This plate holds a robot's three wrist gearboxes, about 19 kg with their motors, on the back of the forearm's gear case. It must pass an opening 265 × 212 mm with sloping sides. Measure from the forearm's axis: seen from behind, the opening reaches 180 mm to the left of it, 85 mm to the right, 97 mm down and 115 mm up. On it sits a gearbox with a 70 mm pilot and four M6 threads on a 90 mm circle, the top one 13° left of upright; the third gearbox hangs on this one. A reducer with a 60 mm pilot belongs 108 mm away to the left, 22° below level. It has eight holes for M6, at ±47 and ±9 mm both ways, reached from behind. Its pinion drives a gear that turns 6 mm ahead of the plate, with up to 9.2 kN of tooth force, and backlash there must be set to 0.02 mm at assembly. The plate has to come off and go back to the same place. It is far out on the arm, in oil; 1,500 a year.

No fixed bore would give 0.02 mm of backlash on every arm, so the reducer's seat is a slot, 60 mm high and 60.6 mm wide. An M5 set screw, reached through the plate's edge, pushes the pilot toward the gear. Then eight M6 lock it: about 120 kN at a friction of 0.15 holds 18 kN, twice the tooth force. But that force passes the pinion's axis at a distance of 34 mm, so it also twists the reducer, by 310 N m. The worst screw then carries 1.15 + 0.81 = 2.0 kN, of the 2.25 kN that it holds: enough, with little to spare, so all eight must be tightened to their full torque.

Far out on the arm, 6061 keeps the plate light. At 12 mm it gives those screws 11 mm of thread, and it takes the M5 through its edge. The outline is cut by laser, 2 mm inside the opening. The pilots' seats and the dowel holes are then machined in one set-up, since their distances decide the mesh.

The central gearbox's four screws come from the front, where the gear passes. Their heads are sunk 6.5 mm, below the surface. Six M6 hold the plate, and two reamed 8 mm holes, for a round and a diamond pin, bring it back to its place.

The part in build123d (millimetres):

```python
"""Drive plate. x points forward, y to the left and z up; the forearm's axis lies at y = 0, z = 175, and the plate's front face at x = 150."""

import math
from dataclasses import dataclass, replace
from build123d import *

PITCH = {3: 0.5, 4: 0.7, 5: 0.8, 6: 1, 8: 1.25, 10: 1.5, 12: 1.75, 14: 2, 16: 2}
CLEARANCE = {3: 3.4, 4: 4.5, 5: 5.5, 6: 6.6, 8: 9, 10: 11, 12: 13.5, 16: 17.5}
COUNTERBORE = {3: 6.5, 4: 8, 5: 9.5, 6: 11, 8: 14.5, 10: 18, 12: 20, 16: 26}
LEAD_IN = 0.5
LONG_LEAD_IN = 1.5  # of a seat that lies deep in a casting, where the fitter works by feel
SEAL_LEAD = math.tan(math.radians(20))  # an O-ring enters its bore by a cone of this slope, as long as its cord is thick


@dataclass(frozen=True)
class Holes:
    """Holes whose mouths lie at a level and face a side. kind: drill, through, flat, ream, bore (a seat), deep bore, face, tap or tap through."""
    side: str
    level: float
    spots: list
    d: float
    depth: float
    kind: str = "through"
    fine: float = 0
    cord: float = 0  # of the O-ring that enters a seat

    @property
    def pitch(self):
        return self.fine or PITCH[self.d]

    @property
    def lead_in(self):
        """How wide and how long a seat's chamfer is."""
        return (self.cord * SEAL_LEAD, self.cord) if self.cord else (LEAD_IN, LEAD_IN if self.kind == "bore" else LONG_LEAD_IN)


@dataclass(frozen=True)
class Screws:
    """Cap screws whose heads face a side and bear at the seat's level; they pass the grip, then take their thread."""
    size: int
    length: int
    side: str
    seat: float
    spots: list
    grip: float
    sunk: float = 0

    def under(self, depth):
        return self.seat - depth * (1 if self.side[0] == "+" else -1)

    def clear(self, start=0, end=None):
        holes = [Holes(self.side, self.under(start), self.spots, CLEARANCE[self.size], (end or self.grip) - start)]
        return [Holes(self.side, self.under(-self.sunk), self.spots, COUNTERBORE[self.size], self.sunk, "flat")] * bool(self.sunk and not start) + holes

    def tapped(self, through=0):
        return [Holes(self.side, self.under(self.grip), self.spots, self.size, through or self.length - self.grip + 2 * PITCH[self.size], "tap through" if through else "tap")]


def ring(radius, angles, centre=(0, 0), start=0):
    """Spots on a circle: so many at even steps, or at the angles listed."""
    angles = [start + 360 * k / angles for k in range(angles)] if isinstance(angles, int) else angles
    return [(centre[0] + radius * math.cos(math.radians(a)), centre[1] + radius * math.sin(math.radians(a))) for a in angles]


def grid(us, vs):
    return [(u, v) for u in us for v in vs]


def oblong(u0, u1, v0, v1, radius=0):
    return [(u0, v0, radius), (u1, v0, radius), (u1, v1, radius), (u0, v1, radius)]


def shifted(corners, du, dv):
    return [(c[0] + du, c[1] + dv, *c[2:]) for c in corners]


def bends(corners):
    """For each corner: its place, its radius and the unit directions to its two neighbours."""
    flat = [Vector(*c[:2]) for c in corners]
    return [(p, c[2] if len(c) > 2 else 0, (flat[k - 1] - p).normalized(), (flat[(k + 1) % len(flat)] - p).normalized())
            for k, (p, c) in enumerate(zip(flat, corners))]


def inset(corners, by, least=3):
    """An anticlockwise outline moved inward; its radii follow, down to the least."""
    moved = []
    for p, radius, back, on in bends(corners):
        left_in, left_out = Vector(back.Y, -back.X), Vector(-on.Y, on.X)
        q = p + (left_in + left_out) * (by / (1 + left_in.dot(left_out)))
        moved.append((q.X, q.Y, max(radius - by * math.copysign(1, on.cross(back).Z), least)))
    return moved


ELBOW_RISE = 175
ROLL_AXIS = (0, ELBOW_RISE)
ELBOW_FRONT = 150
ROLL_TEETH = 72
ROLL_PINION_TEETH = 36


def at_centre(groups, centre):
    return [replace(h, spots=shifted(h.spots, *centre)) for h in groups]


MOTOR_4_ANGLE, MOTOR_5_ANGLE, MOTOR_OFFSET = -22, 32, ROLL_TEETH + ROLL_PINION_TEETH
ROLL_SET, ROLL_TRAVEL = 0.08, 0.3
MOTOR_4_AT, MOTOR_5_AT = ring(MOTOR_OFFSET - ROLL_SET, [MOTOR_4_ANGLE], ROLL_AXIS) + ring(MOTOR_OFFSET, [MOTOR_5_ANGLE], ROLL_AXIS)
DRIVE_PLATE_X = 138
FRONT_MOUTH = [(-85, 150, 24), (-45, 78, 24), (152, 78, 16), (182, 250, 24), (150, 290, 24), (-30, 286, 24), (-85, 215, 24)]
PLATE_SCREWS = Screws(6, 25, "-X", DRIVE_PLATE_X, [(-32, 92), (44, 90), (142, 94), (168, 244), (40, 277), (-22, 272)], 12)
PLATE_DOWELS = [(6, 89), (140, 274)]
REDUCER_4_SCREWS = Screws(6, 20, "-X", DRIVE_PLATE_X - 9, grid((-47, 47), (-9, 9)) + grid((-9, 9), (-47, 47)), 9)
GEARBOX_5_SCREWS = Screws(6, 16, "+X", DRIVE_PLATE_X + 5.5, ring(45, 4, start=77), 5.5, 6.5)
PILOT_4_R = 30
REDUCER_4_SEAT = shifted(oblong(-PILOT_4_R - ROLL_TRAVEL, PILOT_4_R + ROLL_TRAVEL, -PILOT_4_R, PILOT_4_R, PILOT_4_R), *MOTOR_4_AT)
ROLL_JACK = Holes("+Y", MOTOR_4_AT[0] + 40, [(DRIVE_PLATE_X + 6, MOTOR_4_AT[1])], 5, 11, "tap through")
DRIVE_PLATE_HOLES = [Holes("+X", ELBOW_FRONT, [ROLL_AXIS], 70, 12, "bore"), Holes("+Y", ROLL_JACK.level + 21, ROLL_JACK.spots, 6, 21, "drill"), ROLL_JACK,
                     *at_centre(GEARBOX_5_SCREWS.clear(), ROLL_AXIS), *at_centre(REDUCER_4_SCREWS.tapped(12), MOTOR_4_AT),
                     *PLATE_SCREWS.clear(), Holes("+X", ELBOW_FRONT, PLATE_DOWELS, 8, 12, "ream")]
UNIT = {"X": Vector(1, 0, 0), "Y": Vector(0, 1, 0), "Z": Vector(0, 0, 1)}
CUT = Mode.SUBTRACT


def spot(axis, level, u, v):
    """The point at that level along the axis; u and v are the other two coordinates in their usual order."""
    return Vector({"X": (level, u, v), "Y": (u, level, v), "Z": (u, v, level)}[axis])


def way(name):
    return UNIT[name[1]] * (1 if name[0] == "+" else -1)


def rounds(corners):
    """Each corner as its one point, or as the start, middle and end of its arc."""
    runs = []
    for p, radius, back, on in bends(corners):
        half = math.radians(back.get_angle(on)) / 2
        leg = radius / math.tan(half)
        runs.append([p + back * leg, p + (back + on).normalized() * (radius / math.sin(half) - radius), p + on * leg] if leg > 1e-4 else [p])
    return runs


def sketch(corners, place):
    runs, edges = [[place(p.X, p.Y) for p in run] for run in rounds(corners)], []
    for run, following in zip(runs, runs[1:] + runs[:1]):
        if len(run) == 3:
            edges.append(Edge.make_three_point_arc(*run))
        if (following[0] - run[-1]).length > 1e-5:
            edges.append(Edge.make_line(run[-1], following[0]))
    return Face(Wire(edges))


def outline(corners, axis="Z", level=0):
    """A sketch across the axis."""
    return sketch(corners, lambda u, v: spot(axis, level, u, v))


def profile(corners, axis="Z", centre=(0, 0)):
    """A sketch through the axis, to be revolved."""
    return sketch(corners, lambda r, h: spot(axis, h, centre[0] + r, centre[1]))


def pad(corners, axis, start, end, mode=Mode.ADD):
    """Extrudes an outline."""
    return extrude(outline(corners, axis, start), end - start, dir=UNIT[axis], mode=mode)


def drill(*groups):
    """Cuts groups of holes; threads are plain, at their major diameter."""
    tools = []
    for h in groups:
        r = h.d / 2
        if h.kind == "tap":
            core, floor = r - h.pitch / 2, -h.depth - 2 * h.pitch
            shape = [(0, floor - 0.36 * core), (core, floor), (core, -h.depth), (r, -h.depth), (r, 0), (0, 0)]
        elif h.kind.endswith("bore"):
            wide, long = h.lead_in
            shape = [(0, -h.depth), (r, -h.depth), (r, -long), (r + wide, 0), (0, 0)]
        else:
            shape = [(0, -h.depth - 0.36 * r * (h.kind in ("drill", "ream"))), (r, -h.depth), (r, 0), (0, 0)]
        tool = Solid.revolve(profile(shape), 360, Axis.Z)
        tools += [Plane(spot(h.side[1], h.level, *s), z_dir=way(h.side)) * tool for s in h.spots]
    if tools:
        add(tools, mode=CUT)


with BuildPart() as plate:
    pad(inset(FRONT_MOUTH, 2), "X", DRIVE_PLATE_X, ELBOW_FRONT)
    pad(REDUCER_4_SEAT, "X", DRIVE_PLATE_X, ELBOW_FRONT, CUT)
    drill(*DRIVE_PLATE_HOLES)

result = plate.part
```
